- Sits inside a brass cord grip on an unearthed 230 V lamp, between metal and cord. Heights are from the grip's seat; "front" is the clamp screw's side.
- Grip: bore 9 mm up to 14 mm high, then a lip with an 8 mm hole up to 15 mm. A threaded tube ends below, at 4.5 mm.
- Cord: two cores, 5.5 mm over the braid; other batches may reach 6.3 mm. Up to 5.5 mm high it wears a sleeve 6.1 mm across.
- Clamp screw: nylon, M6 with a 4 mm flat point, entering from the front at 9.5 mm. Its point stops 0.7 mm in front of the axis.
- The cord must hold against a 60 N upward pull, without sharp edges on the braid.
- The part must not turn round in the grip.
- Warm from the bulb. 20,000 a year.

PA6 insulates and is tough enough for the thin walls this bore leaves. The body is 8.8 mm across, with a 7.8 mm neck that lines the grip's lip. The shoulder between them takes the pull: 60 N on a 10.6 mm² ring is 5.7 MPa.

A window 7 mm high lets the M6 screw through, and the screw standing in it keeps the liner from turning round. Opposite, the wall is hollowed to leave 0.6 mm, round two teeth 4 mm apart, one above and one below the screw's centre. Their tips are 3 mm behind the axis, so the cord is squeezed from 5.5 to 3.7 mm and bulges between them. Shape then helps friction; the 60 N still needs a pull test, repeated warm.

The end bores are 6.5 mm with 0.4 mm rounded mouths. Further in, square corners would put sharp edges on the braid: at the tooth tips, where the end bores step into the hollow, and along the window's sides. All have a 0.2 mm radius. The hollow is 7 mm wide to make room for it: at the bore's own 6.5 mm, the step would run out to nothing at the sides. On a 6.3 mm cord the sleeve grows to 6.9 mm, 0.4 mm too wide for the lower bore; the sleeve's designer is asked to cut it 0.5 mm shorter on such cords. It then ends at 5 mm high, under the liner, which is still 0.5 mm past the tube's end. The mould parts in a plane through the axis and opens square to it: window and teeth lie in the line of pull, and two short side cores form the bore's ends. To round the bores' inner edges, the window's core reaches 0.2 mm into them; the side cores draw first, and the PA6 has to spring off it, which the mould trial must show.

CAD program (FreeCAD, mm):

```python
"""Grip liner. The cord's anvil, and its bush through the lip; drawn in the grip's coordinates."""

import math

import FreeCAD as App
import Part
from FreeCAD import Vector

DRAFT = 1
GRIP_D = 13
GRIP_H = 15
LIP_H = 1
GRIP_SCREW_Z = 9.5
LINER_D, LINER_L, LINER_NECK_D = 8.8, 10, 7.8
LINER_BORE = 6.5  # for braided cords up to 6.3
LINER_MOUTH_R = 0.4
WINDOW_H, WINDOW_Y = 7, 1  # its height, and its edges' distance from the axis
POCKET_Y = 3.8  # opposite the screw, the wall is hollowed out round two teeth
POCKET_W = 7  # wider than the bore, to leave room for the radius on the bore's inner edges
EDGE_R = 0.2  # on the inner edges that the braid can touch
TOOTH_Y, TOOTH_PITCH, TOOTH_TIP, TOOTH_ROOT = 3, 4, 0.4, 1.4


def extrude_along_x(points, half_length):
    """A prism on a closed (y, z) outline, reaching half_length to each side of the axis."""
    corners = [Vector(-half_length, y, z) for y, z in points]
    face = Part.Face(Part.makePolygon(corners + corners[:1]))
    return face.extrude(Vector(2 * half_length, 0, 0))


def liner_window():
    """The window for the grip screw, and the toothed pocket that faces it."""
    pocket_x = POCKET_W / 2
    start = Vector(pocket_x, POCKET_Y - pocket_x, 0)
    end = Vector(-pocket_x, POCKET_Y - pocket_x, 0)
    sides = Part.makePolygon([
        start,
        Vector(pocket_x, -WINDOW_Y, 0),
        Vector(GRIP_D / 2, -WINDOW_Y, 0),
        Vector(GRIP_D / 2, -WINDOW_Y - GRIP_D, 0),
        Vector(-GRIP_D / 2, -WINDOW_Y - GRIP_D, 0),
        Vector(-GRIP_D / 2, -WINDOW_Y, 0),
        Vector(-pocket_x, -WINDOW_Y, 0),
        end,
    ])
    arc = Part.Arc(end, Vector(0, POCKET_Y, 0), start).toShape()
    outline = Part.Face(Part.Wire(sides.Edges + [arc])).extrude(Vector(0, 0, GRIP_H))
    window_sides = [
        e for e in outline.Edges
        if all(abs(abs(v.X) - pocket_x) < 1e-6 and abs(v.Y + WINDOW_Y) < 1e-6 for v in e.Vertexes)
    ]
    outline = outline.makeFillet(EDGE_R, window_sides)

    spread = LINER_D * math.tan(math.radians(DRAFT))
    window = extrude_along_x([
        (POCKET_Y, GRIP_SCREW_Z - WINDOW_H / 2),
        (POCKET_Y, GRIP_SCREW_Z + WINDOW_H / 2),
        (POCKET_Y - LINER_D, GRIP_SCREW_Z + WINDOW_H / 2 + spread),
        (POCKET_Y - LINER_D, GRIP_SCREW_Z - WINDOW_H / 2 - spread),
    ], GRIP_D / 2).common(outline)

    for z in (GRIP_SCREW_Z - TOOTH_PITCH / 2, GRIP_SCREW_Z + TOOTH_PITCH / 2):
        tooth = extrude_along_x([
            (TOOTH_Y, z - TOOTH_TIP / 2),
            (POCKET_Y, z - TOOTH_ROOT / 2),
            (POCKET_Y, z + TOOTH_ROOT / 2),
            (TOOTH_Y, z + TOOTH_TIP / 2),
        ], LINER_D)
        tip_corners = [
            e for e in tooth.Edges
            if e.Length > LINER_D and e.BoundBox.YMax < TOOTH_Y + 0.001
        ]
        window = window.cut(tooth.makeFillet(EDGE_R, tip_corners))
    return window


def liner_sleeve():
    bottom = GRIP_H - LINER_L
    body = Part.makeCylinder(LINER_D / 2, LINER_L - LIP_H, Vector(0, 0, bottom))
    neck = Part.makeCylinder(LINER_NECK_D / 2, LIP_H, Vector(0, 0, GRIP_H - LIP_H))
    sleeve = body.fuse(neck)
    # the bore runs from each end to the window
    for z, end in ((bottom, GRIP_SCREW_Z - WINDOW_H / 2), (GRIP_SCREW_Z + WINDOW_H / 2, GRIP_H)):
        sleeve = sleeve.cut(Part.makeCylinder(LINER_BORE / 2, end - z, Vector(0, 0, z)))
    mouths = [
        e for e in sleeve.Edges
        if isinstance(e.Curve, Part.Circle)
        and abs(e.Curve.Radius - LINER_BORE / 2) < 1e-6
        and round(e.Curve.Center.z, 6) in (bottom, GRIP_H)
    ]
    return sleeve.makeFillet(LINER_MOUTH_R, mouths)


def grip_liner():
    """The sleeve with its window, and with the bores' inner edges rounded."""
    liner = liner_sleeve().cut(liner_window())
    reach = (LINER_BORE + POCKET_W) / 4  # takes in the bore's edge, but not the pocket's
    for z in (GRIP_SCREW_Z - WINDOW_H / 2, GRIP_SCREW_Z + WINDOW_H / 2):
        box = App.BoundBox(-reach, -reach, z - 2 * EDGE_R, reach, reach, z + 2 * EDGE_R)
        inner_edge = [e for e in liner.Edges if box.isInside(e.BoundBox)]
        liner = liner.makeFillet(EDGE_R, inner_edge)
    return liner


result = grip_liner()
Part.show(result)
```
